Between the crossed slides of a small motorised table sits one body that guides both, 2,000 a year. Heights count from the base's underside, positions from the crossing of two M6 screws at 12 mm (front to back) and 23.5 mm (left to right). Below is a male 60 degree dovetail, 55 mm wide, its top at 12 mm, centred 2 mm right, over a flange at 4 mm. Above is another, 60 mm wide, its face at 24 mm, centred 1.5 mm forward, under a table at 32 mm. Both are 8 mm high, with a 2 mm brass strip on the left or front flank, set by three M3 screws. A channel 34.6 mm wide, centred on the lead screw, runs the length of each, down to 4 mm in the lower and up to 31.5 mm in the upper. Each screw drives two brass nuts, 15 x 9 x 5.3 mm, whose play must be adjustable. The body needs 72 mm of movement between plates 150 mm apart, and 153 mm between a right plate, its lower edge at 11.5 mm, and two 4 mm pins 223 mm from it, at 19.5 mm either side and 20 mm height. A stall gives 550 N.

Two crossed undercut guides, an arch and pockets would mean cutting away most of a block, so I die-cast the body in zinc, with slides for the undercuts. Guides, nut pockets and holes are machined afterwards. The outside has 3 degrees of draft and the cores 2.

The strokes leave room for 77 mm front to back and 68 mm across. Pads 0.25 mm proud at the foot meet the right plate and the two pins.

The nut pockets lie about 15 mm from the crossing, so each clears the other screw. They open upward, and the nuts drop in. Each is 12.03 mm long, with a 3 mm wall at one end and a 4.5 mm wall at the other. The thicker wall is tapped for two M3 screws that push the nearer nut inward until its play is gone. Between the lead screws is a 3.3 mm web, 0.7 mm below the upper one and 1.5 mm above the lower. Cored pockets take out the bulk at the corners.

The part in CadQuery (millimetres):

```python
"""Saddle."""

import math
import cadquery as cq

Y_AXIS, X_AXIS = 12, 23.5  # heights of the lead screws
LEAD_IN = 0.3
FLANK = 60
RUN = 1 / math.tan(math.radians(FLANK))  # a flank's run for each mm of height
DOVE_H = 8
DOVE_PLAY = 0.03
JAW_GAP = 0.5  # between the saddle's jaws and the profile's shoulders
FLANGE_T = 4
RAIL_TOP = FLANGE_T + DOVE_H
RAIL_W, RAIL_X = 55, 2  # the dovetail stands off centre, to leave room for the gib
TABLE_TOP = 43
TABLE_T = 11
TABLE_UNDER = TABLE_TOP - TABLE_T
SLIDE_Z = TABLE_UNDER - DOVE_H
SLIDE_W = 60
SLIDE_Y = -1.5
SADDLE_W, SADDLE_X, SADDLE_FRONT, SADDLE_REAR = 68, 1, -41.5, 35.5  # at its foot; its rear stops Y before the table's end plates can
SADDLE_FOOT, SADDLE_TOP = FLANGE_T + JAW_GAP, TABLE_UNDER - JAW_GAP
SADDLE_DRAFT, CORE_DRAFT, BROW_Z = 3, 2, 23  # the front slopes back from BROW_Z, parallel to the X gib
ARCH_W, ARCH_CROWN, ARCH_SPRING, ARCH_TOP = 42, 20, 13, 19.5
INDEX_X, INDEX_W, INDEX_H, INDEX_L = -13, 1.6, 0.5, 6  # raised index mark
DECK_W, DECK_Z = 43, 23  # floor between the X pads
TROUGH_W, TROUGH_Z = 16, 19.8  # way for the X screw
WEB_W, WEB_Z = 22, 16.5  # web under the trough
TOP_CORES = [(-24, 8), (25.5, 10)]  # x and width of the cored pockets from above
TOP_CORE_L, TOP_CORE_Z = 44, 16.3
LOW_CORES = [(-31.5, 10), (27.5, 9)]  # y and length of the cored pockets from below
LOW_CORE_W, LOW_CORE_Z, VAULT_W = 42, 20, 34  # the vault joins them
SIDE_CORES = [(-31.5, 11), (29, 7)]  # y and length of the cored pockets in both sides
SIDE_CORE_H, SIDE_CORE_Z, SIDE_CORE_X, CORE_R = 6, 18, 24, 0.8
STOP_W, STOP_H, STOP_OUT, STOP_DRAFT = 6, 3, 0.25, 1  # pads that end the X stroke
HOME_PAD_Z, FAR_PAD_Z = 13, 22.5  # one on the right for the motor plate, two on the left for the stop pins
GIB_T = 2
GIB_W = {"y": 8, "x": 6}  # the Y gib fills its tunnel down to the base's flange, so that it can't slip off its screws' line
GIB_BACK = 0.25  # room behind a gib, which its screws take up
GIB_SCREW_D, GIB_SCREW_L = 3, 10
GIB_SEAT = 0.6
GIB_PITCH, GIB_OFFSET = {"y": 29.5, "x": 26}, {"y": 0.8, "x": 0.7}  # the screws bear off the gib's middle, toward the guide's corner
NUT_W = 15
NUT_H = 9
NOSE_L = 3
NUT_POCKET_L, NUT_FLOAT, NUT_POCKET_R = 12.03, 0.2, 3.2
NUT_BOSS, NUT_BOSS_R, NUT_WAY = (19.5, 21), 5, 7  # the screw passes through both end walls
NUT_BOSS_BACK = 10.5  # from the pocket's middle to the face of the thicker wall, which is tapped
TAKE_UP_D, TAKE_UP_L, TAKE_UP_PITCH = 3, 8, 12  # two set screws push one nut on until the other meets the far wall and no play is left
TAKE_UP_GAP = 0.5  # at the nose of the pushed nut: 0 to one pitch, as its thread falls
Y_NUT_AT, X_NUT_AT, Y_BOSS_Z, X_BOSS_Z = -15.5, -15, 5.2, 28.5
STOP_PIN_AT = (19.5, -3.5)
TAN_DRAFT = math.tan(math.radians(SADDLE_DRAFT))
SIN_FLANK, COS_FLANK = math.sin(math.radians(FLANK)), math.cos(math.radians(FLANK))
SADDLE_Y = (SADDLE_FRONT + SADDLE_REAR) / 2
BROW_Y = SADDLE_FRONT + (BROW_Z - SADDLE_FOOT) * TAN_DRAFT
GIB_GAP = GIB_BACK / SIN_FLANK
GIB_ROOM = GIB_T / SIN_FLANK + GIB_GAP
Y_GIB_SLANT = 90 - FLANK + SADDLE_DRAFT  # the Y screws stand square to the saddle's side, not to the gib
HOME_PAD_X, FAR_PAD_X = (SADDLE_X + side * (SADDLE_W / 2 + STOP_OUT) for side in (1, -1))


def mirrored(half):
    """An outline that is symmetric about its second axis, from its right half."""
    return half + [(-u, v) for u, v in reversed(half)]


def rounded(width, length, radius):
    return cq.Sketch().rect(width, length).vertices().fillet(radius)


def flared(plane, width, length, radius, height, draft=CORE_DRAFT):
    """A rounded block that widens as it rises from the plane."""
    grow = height * math.tan(math.radians(draft))
    end = rounded(width + 2 * grow, length + 2 * grow, radius + grow)
    return (
        cq.Workplane(plane)
        .placeSketch(rounded(width, length, radius), end.moved(cq.Location((0, 0, height))))
        .loft(ruled=True)
    )


Y_GUIDE = (RAIL_X - RAIL_W / 2 - GIB_ROOM - DOVE_PLAY, RAIL_X + RAIL_W / 2 + DOVE_PLAY)  # corners of the female dovetails
X_GUIDE = (SLIDE_Y - SLIDE_W / 2 - GIB_ROOM - DOVE_PLAY, SLIDE_Y + SLIDE_W / 2 + DOVE_PLAY)
GIB_UP = {axis: GIB_T * RUN + width / 2 - 0.1 for axis, width in GIB_W.items()}  # the gib's middle, along the flank from the guide's corner
Y_GIB = cq.Plane((Y_GUIDE[0] + GIB_GAP + GIB_UP["y"] * COS_FLANK, SADDLE_Y, RAIL_TOP - GIB_UP["y"] * SIN_FLANK), (0, 1, 0), (-SIN_FLANK, 0, -COS_FLANK))
X_GIB = cq.Plane((SADDLE_X, X_GUIDE[0] + GIB_GAP + GIB_UP["x"] * COS_FLANK, SLIDE_Z + GIB_UP["x"] * SIN_FLANK), (1, 0, 0), (0, -SIN_FLANK, COS_FLANK))
SADDLE_BROW = cq.Plane((0, BROW_Y, BROW_Z), (1, 0, 0), (0, -SIN_FLANK, COS_FLANK))


def gib_seats(axis):
    """Where the three screw tips bear in a gib, with Z along the screws."""
    slant = Y_GIB_SLANT if axis == "y" else 0
    return [cq.Location((k * GIB_PITCH[axis], -GIB_OFFSET[axis], -GIB_SEAT), (slant, 0, 0)) for k in (-1, 0, 1)]


def gib_tips(axis):
    return [(Y_GIB if axis == "y" else X_GIB).location * seat for seat in gib_seats(axis)]


def guide_outline(corners, floor, way):
    """Section of a female dovetail that opens upward (way 1) or downward."""
    low, high = corners
    return [(low, floor), (high, floor), (high - DOVE_H * RUN, floor + way * DOVE_H), (low + DOVE_H * RUN, floor + way * DOVE_H)]


Y_NUT = cq.Plane((0, Y_NUT_AT, Y_AXIS), (0, 1, 0), (0, 0, 1))
X_NUT = cq.Plane((X_NUT_AT, 0, X_AXIS), (1, 0, 0), (0, 0, 1))
NUT_POCKET, NUT_FLOOR = (NUT_POCKET_L, NUT_W + 2 * NUT_FLOAT), -NUT_H / 2 - NUT_FLOAT
NUT_SEATS = [(Y_NUT, DECK_Z - Y_AXIS), (X_NUT, X_BOSS_Z - X_AXIS)]  # each with the height of its pocket's mouth
PUSHED_NUT = cq.Location((0, 0, 0), (0, 0, 180)) * cq.Location((NUT_POCKET_L / 2 - NOSE_L - TAKE_UP_GAP, 0, 0))
TAKE_UP_TIPS = [
    seat.location * PUSHED_NUT * cq.Location((0, side * TAKE_UP_PITCH / 2, 0), (0, 90, 0))
    for seat in (Y_NUT, X_NUT)
    for side in (-1, 1)
]  # Z along the screws


def saddle_block():
    """The saddle's drafted outside."""
    block = (
        cq.Workplane("XY", origin=(SADDLE_X, SADDLE_Y, SADDLE_FOOT))
        .rect(SADDLE_W, SADDLE_REAR - SADDLE_FRONT)
        .extrude(SADDLE_TOP - SADDLE_FOOT, taper=SADDLE_DRAFT)
    )
    block = block.cut(cq.Workplane(SADDLE_BROW).rect(3 * SADDLE_W, 3 * SADDLE_W).extrude(SADDLE_W))
    index = (
        cq.Workplane(SADDLE_BROW)
        .center(INDEX_X, (SADDLE_TOP - BROW_Z) / SIN_FLANK - INDEX_L / 2 - INDEX_H)
        .slot2D(INDEX_L, INDEX_W, 90)
        .extrude(INDEX_H, taper=40)
    )
    block = block.union(index)
    for x, y, top in (
        (HOME_PAD_X - STOP_H / 2, 0, HOME_PAD_Z),
        (FAR_PAD_X + STOP_H / 2, -STOP_PIN_AT[0], FAR_PAD_Z),
        (FAR_PAD_X + STOP_H / 2, STOP_PIN_AT[0], FAR_PAD_Z),
    ):
        pad = cq.Workplane("XY", origin=(x, y, SADDLE_FOOT)).rect(STOP_H, STOP_W).extrude(top - SADDLE_FOOT, taper=STOP_DRAFT)
        block = block.union(pad)
    return block


def saddle_underside():
    """The arch over the Y screw and the cored pockets, less the web that hangs into it."""
    tan_core = math.tan(math.radians(CORE_DRAFT))
    lean = ARCH_SPRING * tan_core
    arch = (
        cq.Workplane("XZ", origin=(SADDLE_X, 0, 0))
        .polyline(mirrored([(ARCH_W / 2 + lean, 0), (ARCH_W / 2, ARCH_SPRING), (ARCH_CROWN / 2, ARCH_TOP)]))
        .close()
        .extrude(SADDLE_W, both=True)
    )
    (front, front_l), (rear, rear_l) = LOW_CORES
    outline = mirrored([
        (LOW_CORE_W / 2, front - front_l / 2),
        (LOW_CORE_W / 2, front + front_l / 2),
        (VAULT_W / 2, front + front_l / 2),
        (VAULT_W / 2, rear - rear_l / 2),
        (LOW_CORE_W / 2, rear - rear_l / 2),
        (LOW_CORE_W / 2, rear + rear_l / 2),
    ])
    cores = (
        cq.Workplane("XY", origin=(SADDLE_X, 0, 0))
        .placeSketch(cq.Sketch().polygon(outline + outline[:1]).vertices(">X or <X").fillet(2))
        .extrude(LOW_CORE_Z, taper=CORE_DRAFT)
    )
    web_top = LOW_CORE_Z + 1
    web = (
        cq.Workplane("YZ")
        .polyline(mirrored([(WEB_W / 2, WEB_Z), (WEB_W / 2 + (web_top - WEB_Z) * tan_core, web_top)]))
        .close()
        .extrude(SADDLE_W / 2, both=True)
    )
    return arch.union(cores).cut(web)


def saddle_topside():
    """The deck between the X pads, the trough for the X screw and the cored pockets."""
    room = cq.Workplane("XY")
    pockets = [((SADDLE_X, SLIDE_Y), (2 * SADDLE_W, DECK_W), DECK_Z), ((SADDLE_X, 0), (2 * SADDLE_W, TROUGH_W), TROUGH_Z)]
    for at, size, z in pockets + [((x, SLIDE_Y), (width, TOP_CORE_L), TOP_CORE_Z) for x, width in TOP_CORES]:
        pocket = flared(cq.Plane((*at, z)), *size, 2, TABLE_TOP - z)
        room = room.add(pocket.faces("<Z").edges().fillet(CORE_R))
    return room.combine()


def saddle_side(side):
    """The pockets that take the bulk out of the corners between the two guides."""
    room = cq.Workplane("XY")
    for y, length in SIDE_CORES:
        plane = cq.Plane((SADDLE_X + side * SIDE_CORE_X, y, SIDE_CORE_Z), (0, 1, 0), (side, 0, 0))
        pocket = flared(plane, length, SIDE_CORE_H, 2, SADDLE_W / 2 + 5)
        room = room.add(pocket.faces("<X" if side > 0 else ">X").edges().fillet(CORE_R))
    return room.combine()


def boss_middle(seat):
    return seat.toWorldCoords((NUT_BOSS[0] / 2 - NUT_BOSS_BACK, 0, 0))


def nut_bosses():
    """The Y boss hangs into the base's channel, and the X boss stands in the table's."""
    bosses = []
    for seat, tip, root, beyond in ((Y_NUT, Y_BOSS_Z, LOW_CORE_Z + 1, saddle_topside()), (X_NUT, X_BOSS_Z, TOP_CORE_Z - 0.1, saddle_underside())):
        at = boss_middle(seat)
        plane = cq.Plane((at.x, at.y, tip), seat.xDir, (0, 0, root - tip))
        bosses.append(flared(plane, *NUT_BOSS, NUT_BOSS_R, abs(root - tip)).cut(beyond))
    return bosses


saddle = saddle_block()
for room in (saddle_underside(), saddle_topside(), saddle_side(-1), saddle_side(1)):
    saddle = saddle.cut(room)
for plane, outline in (("XZ", guide_outline(Y_GUIDE, RAIL_TOP, -1)), ("YZ", guide_outline(X_GUIDE, SLIDE_Z, 1))):
    saddle = saddle.cut(cq.Workplane(plane).polyline(outline).close().extrude(SADDLE_W, both=True))
for boss in nut_bosses():
    saddle = saddle.union(boss)
for seat, mouth in NUT_SEATS:
    pocket = (
        cq.Workplane(seat)
        .workplane(offset=NUT_FLOOR)
        .placeSketch(rounded(*NUT_POCKET, NUT_POCKET_R))
        .extrude(mouth - NUT_FLOOR)
    )
    lead_in = flared(cq.Plane(seat.toWorldCoords((0, 0, mouth - LEAD_IN)), seat.xDir, seat.zDir), *NUT_POCKET, NUT_POCKET_R, LEAD_IN, 45)
    way = (
        cq.Workplane(cq.Plane(boss_middle(seat), seat.yDir, seat.xDir))
        .circle(NUT_WAY / 2)
        .extrude(NUT_BOSS[0] / 2 + 1, both=True)
    )
    saddle = saddle.cut(pocket).cut(lead_in).cut(way)
for tip in gib_tips("y") + gib_tips("x"):
    saddle = saddle.cut(cq.Workplane(cq.Plane(tip)).circle(GIB_SCREW_D / 2).extrude(GIB_SCREW_L))
for tip in TAKE_UP_TIPS:
    saddle = saddle.cut(cq.Workplane(cq.Plane(tip)).circle(TAKE_UP_D / 2).extrude(TAKE_UP_L + 1))

result = saddle
```
